This cap closes a ball carriage's end and turns the balls round. Heights are from the bed, widths from the rail's centreline.

- Body: 44 wide, top 30, underside 4.6. Peg holes 3 across, 4 deep, at ±18.5, height 26.8; M2.5 screws at ±18, height 14.
- 4 mm balls: from ±10, heights 10.8 and 17.2, to ±17.09, heights 9.55 and 18.45, up to 1 m/s.
- Return guides, the turns' inner walls: half-round, radius 2.2, 13 long, at ±13.55, height 14; key toward the rail. Grease enters their upper ends.
- Retainer tabs, 2.5 long: 4 x 1.5 at ±5, height 19.55; 1.5 x 1.1 at ±9.45, height 7.15.
- Strip seals run through below 6.6, out to ±15.2.
- Rail: 20 x 17.5, waist 13.2, grooved 2.08; no contact.
- Outside: rubber 2.5 thick, then a steel plate the screws clamp.
- M6 x 0.75 grease fitting, height 24; side access too.

200,000 a year.

Curved pockets, slots and a grease channel in one piece call for injection moulding. Acetal is slippery and tough enough for balls at 1 m/s.

The turn pockets are 5.8 deep and open toward the body, so they draw straight. Where they run out at the rail they leave a lip that reaches into the rail's groove, 0.3 clear, and scoops balls out. The cap is 9.5 thick; pockets cored 2.5 deep from outside leave 1.2 behind the turns.

One peg is round. The other has flats 2.2 apart, so a small error in moulded pitch doesn't jam it. Spigots 2.5 high carry the plate, so the screws don't squeeze the rubber.

A channel 1 deep leads grease from the port to both guides. Behind each side recess it has a well, under a 0.9 floor that can be pierced. Two slides form the recesses and an unscrewing pin the thread. The outline, 42.4 wide with its top at 29.2, stays inside the body's.

The model, in CadQuery:

```python
"""End cap."""

import math
import cadquery as cq

RAIL_W = 20
RAIL_H = 17.5
WAIST_W, FOOT_H, FOOT_CHAMFER = 13.2, 4, 0.7
HEAD_Z, HEAD_CHAMFER = 14, 2.5  # middle of the head; the grooves lie in its four bevels
BALL_D, GROOVE_R, CONTACT = 4, 2.08, 45
ROW_X, ROW_Z = 10, 3.2  # loaded rows, from the middle of the rail's head
TURN_R, TURN_TILT, WAY_D = 3.6, 10, 4.4  # end turns; bore of the unloaded way
GAP = 0.3  # between the rail and all that passes it
BOTTOM = 4.6
ROOT_R = 0.5
ROOF_Z, STEP_X, STEP_Z = 20.4, 14, 6.6  # room for the retainers and the bottom seals
SLOT_X, SLOT_H, SLOT_R = 15.2, 1, 0.3  # holds a bottom seal's tongue
SCREW_X = 18
PEG_X = 18.5
PEG_Z = 26.8
PEG_D = 3
PEG_L = 3.5
PEG_PLAY, PEG_FLATS = 0.15, 2.2  # one peg has flats, for the scatter of the moulded pitch
CAP_T, CAP_W, CAP_TOP, CAP_R = 9.5, 42.4, 29.2, 1.5
SIDE_Z, SIDE_H, SIDE_DEEP = 13.5, 10, 0.5  # shallow recess along each side of cap and seal
DRAFT = 0.6
FIT, END_PLAY, LEAD_IN = 0.1, 0.2, 0.3  # play of mouldings a side and lengthwise; chamfer of pegs and tabs
PORT_Z = 24
PORT_D = 6
PORT_DEEP = 7.5
PORT_BORE = 3
SIDE_PORT_D, SIDE_PORT_DEEP = 4, 3  # depth
WELL_X, WELL_D, WELL_DEEP = 16.3, 2, 6  # branch of the grease channel behind each side port
SCREW_HOLE, SPIGOT_R = 2.9, 2.6
CHANNEL_W, CHANNEL_DEEP = 1.6, 1
CORING = [(7, [(5.6, 21.8), (14, 21.8), (14, 27.6), (5.6, 27.6)]),
          (2.5, [(9.5, 7.8), (19.2, 7.8), (19.2, 10.3), (15.2, 10.3), (15.2, 17.7), (19.2, 17.7), (19.2, 20.4),
                 (9.5, 20.4), (9.5, 18), (11.8, 16), (11.8, 12), (9.5, 10)])]
CORING_R = 0.8
GUIDE_R = 2.2
GUIDE_L = 13
KEY_T = 1.2
TAB_L = 2.5
UPPER_TAB_X, UPPER_TAB_W, UPPER_TAB_T = 5, 4, 1.5
LOWER_TAB_W, LOWER_TAB_T = 1.5, 1.1
NECK_X = 13
SEAL_T = 3.5
PLATE_T = 1
SIDES = (1, -1)
LEG_X = RAIL_W / 2 + GAP
GUIDE_X = ROW_X + TURN_R * math.cos(math.radians(TURN_TILT))
RISE = TURN_R * math.sin(math.radians(TURN_TILT))
SLOT_Z = STEP_Z - SLOT_H
CAP_TAPER = CAP_T * math.tan(math.radians(DRAFT))


def corners(x, z):
    """Four places, symmetric about the middle of the rail's head."""
    return [(i * x, HEAD_Z + k * z) for i in SIDES for k in SIDES]


def grooves(way):
    """Groove centres of the rail (1) or the body (-1), set off so that the balls touch at the contact angle."""
    off = way * (GROOVE_R - BALL_D / 2)
    return corners(ROW_X + off * math.cos(math.radians(CONTACT)), ROW_Z + off * math.sin(math.radians(CONTACT)))


TURNS = [cq.Location((i * GUIDE_X, 0, HEAD_Z + k * (ROW_Z + RISE)), (0, 1, 0), -i * k * TURN_TILT) for i in SIDES for k in SIDES]
SCREWS = [(i * SCREW_X, HEAD_Z) for i in SIDES]
PEGS = [(i * PEG_X, PEG_Z) for i in SIDES]
WAIST_DEEP, LAND = (RAIL_W - WAIST_W) / 2, RAIL_H - HEAD_CHAMFER - HEAD_Z
WAIST = [(RAIL_W / 2, FOOT_H), (WAIST_W / 2, FOOT_H + WAIST_DEEP), (WAIST_W / 2, HEAD_Z - LAND - WAIST_DEEP), (RAIL_W / 2, HEAD_Z - LAND)]
UPPER_TAB = (UPPER_TAB_X, ROOF_Z - FIT - UPPER_TAB_T / 2, UPPER_TAB_W, UPPER_TAB_T)
LOWER_TAB = (LEG_X - FIT - LOWER_TAB_W / 2, STEP_Z + LOWER_TAB_T / 2, LOWER_TAB_W, LOWER_TAB_T)


def front(y=0):
    """Sections are drawn here; they extrude toward -y."""
    return cq.Workplane("XZ", origin=(0, y, 0))


def polygon(points):
    return cq.Sketch().face(cq.Wire.makePolygon([cq.Vector(*p) for p in points], close=True))


def both_sides(half):
    """Closes the right half of an outline, drawn upward, with its mirror image."""
    return half + [(-x, z) for x, z in reversed(half)]


def drafted(outline, y, length):
    """Solid on an outline at y, narrowing by the draft toward -y, or toward +y if the length is negative."""
    end = outline.offset2D(-abs(length) * math.tan(math.radians(DRAFT)), "intersection")[0]
    solid = cq.Solid.makeLoft([outline, end.moved(cq.Location((0, 0, length)))])
    return cq.Workplane(obj=solid.moved(cq.Location(front(y).plane)))


def rail_section(play):
    w, c = RAIL_W / 2, FOOT_CHAMFER
    half = [(w - c, 0), (w, c), *WAIST, (w, HEAD_Z + LAND), (w - HEAD_CHAMFER, RAIL_H)]
    section = polygon(both_sides(half)).push(grooves(1)).circle(GROOVE_R, mode="s")
    return section.reset().wires().val().offset2D(play, "intersection")[0]


def cap_outline():
    w, slope = CAP_W / 2, SIDE_DEEP / math.tan(math.radians(20))
    half = [(w, BOTTOM), (w, SIDE_Z - SIDE_H / 2), (w - SIDE_DEEP, SIDE_Z - SIDE_H / 2 + slope),
            (w - SIDE_DEEP, SIDE_Z + SIDE_H / 2 - slope), (w, SIDE_Z + SIDE_H / 2), (w, CAP_TOP)]
    return polygon(both_sides(half)).vertices().fillet(CAP_R).reset().wires().val()


def spigots():
    """Two spigots on the cap carry the load of the screws past the rubber."""
    width = CAP_W - 2 * SIDE_DEEP - 2 * CAP_TAPER
    return (
        front(-CAP_T)
        .pushPoints([(i * (SCREW_X + SPIGOT_R), HEAD_Z) for i in SIDES])
        .slot2D(4 * SPIGOT_R, 2 * SPIGOT_R)
        .extrude(SEAL_T - PLATE_T)
        .intersect(cq.Workplane("XY").box(width, 4 * CAP_T, 2 * CAP_TOP))
    )


def cap_shell():
    """The cap as seen from the seal; its face against the body is y = 0."""
    shell = drafted(cap_outline(), 0, CAP_T)
    shell = shell.cut(drafted(rail_section(GAP + CAP_TAPER), -CAP_T, -CAP_T))
    for deep, outline in CORING:
        section = polygon(outline).vertices().fillet(CORING_R).reset().wires().val()
        core = drafted(section, -CAP_T, -deep).faces(">Y").edges().fillet(ROOT_R)
        shell = shell.cut(core).cut(core.mirror("YZ"))
    shell = shell.union(spigots())
    screw_holes = (
        front(-CAP_T - SEAL_T + PLATE_T)
        .pushPoints(SCREWS)
        .circle(SCREW_HOLE / 2 + CAP_TAPER)
        .extrude(-CAP_T - SEAL_T, taper=DRAFT)
    )
    port = front(-CAP_T).center(0, PORT_Z).circle(PORT_D / 2).extrude(-PORT_DEEP)
    bore = front(-CAP_T).center(0, PORT_Z).circle(PORT_BORE / 2).extrude(-CAP_T)
    return shell.cut(screw_holes).cut(port).cut(bore)


def side_ports():
    """Recesses in both sides of the cap. For a nipple there, the thin floor is pierced into the well behind it."""
    return (
        cq.Workplane("YZ", origin=(CAP_W / 2, 0, 0))
        .center(-CAP_T / 2, PORT_Z)
        .circle(SIDE_PORT_D / 2)
        .extrude(-SIDE_PORT_DEEP, taper=DRAFT)
    )


def turn_pocket():
    """The room that the balls sweep round a turn, opened toward the body."""
    return (
        cq.Workplane("XZ")
        .moveTo(0, -WAY_D / 2 - FIT)
        .lineTo(TURN_R, -WAY_D / 2)
        .threePointArc((TURN_R + WAY_D / 2, 0), (TURN_R, WAY_D / 2))
        .lineTo(0, WAY_D / 2 + FIT)
        .close()
        .revolve(360, (0, 0), (0, 1))
    )


def step_section():
    """The body's steps, with a slot on each side for the tongue of a bottom seal."""
    half = [(STEP_X, 0), (STEP_X, SLOT_Z + FIT), (SLOT_X, SLOT_Z + FIT), (SLOT_X, STEP_Z), (NECK_X, STEP_Z), (NECK_X, SLOT_Z)]
    section = polygon(both_sides(half)).vertices(">X or <X").fillet(SLOT_R)
    return section.reset().wires().val().offset2D(CAP_TAPER + FIT / 2, "intersection")[0]


cap = cap_shell()
ports = side_ports()
cap = cap.cut(ports).cut(ports.mirror("YZ"))
for turn in TURNS:  # where a pocket runs out in the rail's groove it leaves the scoop lip
    cap = cap.cut(cq.Workplane(obj=turn_pocket().val().moved(turn)))
cap = cap.cut(
    cq.Workplane("XY", origin=(0, 0, HEAD_Z))
    .pushPoints([(i * GUIDE_X, 0) for i in SIDES])
    .circle(GUIDE_R + FIT)
    .extrude(GUIDE_L / 2 + FIT, both=True)
)
# room for the guides' keys
cap = cap.cut(cq.Workplane("XY", origin=(0, 0, HEAD_Z)).box(2 * GUIDE_X, 2 * (KEY_T + FIT), 2 * ROW_Z))

# grease channel from the port to both guides and both wells
cap = cap.cut(front().center(0, PORT_Z).rect(2 * WELL_X, CHANNEL_W).extrude(CHANNEL_DEEP))
branch = PORT_Z - HEAD_Z - GUIDE_L / 2
cap = cap.cut(
    front()
    .pushPoints([(i * GUIDE_X, PORT_Z - branch / 2) for i in SIDES])
    .rect(CHANNEL_W, branch)
    .extrude(CHANNEL_DEEP)
)
cap = cap.cut(
    front()
    .pushPoints([(i * WELL_X, PORT_Z) for i in SIDES])
    .circle(WELL_D / 2)
    .extrude(WELL_DEEP, taper=DRAFT)
)

for x, z, w, h in (UPPER_TAB, LOWER_TAB):
    cap = cap.cut(front().pushPoints([(x, z), (-x, z)]).rect(w + 2 * FIT, h + 2 * FIT).extrude(TAB_L + END_PLAY))

# the body's steps and slots run on through the cap, and close on the bottom seals
cap = cap.cut(drafted(step_section(), 0, CAP_T))

pegs = (
    front()
    .pushPoints(PEGS)
    .circle((PEG_D - PEG_PLAY) / 2)
    .extrude(-PEG_L, taper=DRAFT)
    .faces(">Y")
    .edges()
    .chamfer(LEAD_IN)
)
flats = (
    cq.Workplane("XZ", origin=(PEG_X, 0, PEG_Z))
    .rarray(PEG_FLATS + PEG_D, 1, 2, 1)
    .rect(PEG_D, PEG_D)
    .extrude(-PEG_L)
)
cap = cap.union(pegs.cut(flats))

result = cap
```
